Design the running surface of a parcel robot's drive wheel, whose axle is 62.5 mm above the floor. It sits on an aluminium rim 113 mm across and 30 mm wide. Round the middle of the rim runs a rib, 8 mm wide and 2 mm high, with twelve round notches of 4 mm radius, 1.8 mm deep. The wheel carries 110 N at 2.5 m/s, passes up to 8 N m in both directions, and scrubs sideways when the robot turns on the spot. Fixed metal stands 3 mm from its inboard face. The floor is smooth and dry, with steps of 3 mm; 400 are needed a year.

Torque in both directions and sideways scrub would work a stretched-on ring loose. I mould TPU straight over the finished hub, which stands in the mould, and the melt fills the notches and closes round the rib.

The grip doesn't depend on adhesion. At the rib, 8 N m is 8/0.0575 = 139 N. It bears on twelve notch flanks of 1.8 x 8 mm, 173 mm² in all, at 0.8 MPa. The rib's sides hold the tread along the axle.

The axle's height gives 125 mm across, so the tread is 6 mm thick and still 4 mm over the rib. It covers the full 30 mm of the rim, with a flat face for grip. Both outer edges have a 3 mm radius, so no sharp corner catches on a floor step or tears when the wheel scrubs.

CAD program (FreeCAD, mm):

```python
"""Tread. The axle is the z axis, which runs outboard; the origin lies 12 mm inboard of the rim."""

import FreeCAD as App
import Part
from FreeCAD import Vector

WHEEL_D, WHEEL_W, TREAD_T = 125, 30, 6
RIM_FROM = 12
RIM_RIB, RIM_NOTCH = (8, 2), (12, 8, 1.8)  # a notched rib locks the tread both ways: (width, height), (count, diameter, depth)
RIM_R = WHEEL_D / 2 - TREAD_T
RIB_FROM, RIB_R = RIM_FROM + (WHEEL_W - RIM_RIB[0]) / 2, RIM_R + RIM_RIB[1]


def rim_rib():
    base = Vector(0, 0, RIB_FROM)
    rib = Part.makeCylinder(RIB_R, RIM_RIB[0], base)
    bore = Part.makeCylinder(RIM_R - 1, RIM_RIB[0], base)
    notch = Part.makeCylinder(RIM_NOTCH[1] / 2, RIM_RIB[0],
                              Vector(RIB_R - RIM_NOTCH[2] + RIM_NOTCH[1] / 2, 0, RIB_FROM))
    notches = [notch.rotated(Vector(0, 0, 0), Vector(0, 0, 1), i * 360 / RIM_NOTCH[0])
               for i in range(RIM_NOTCH[0])]
    return rib.cut([bore] + notches)


rib = rim_rib()
tread = Part.makeCylinder(WHEEL_D / 2, WHEEL_W, Vector(0, 0, RIM_FROM))
tread = tread.makeFillet(3, [e for e in tread.Edges if isinstance(e.Curve, Part.Circle)])
tread = tread.cut(Part.makeCylinder(RIM_R, WHEEL_W, Vector(0, 0, RIM_FROM)))
tread = tread.cut(rib)

result = tread
Part.show(result)
```
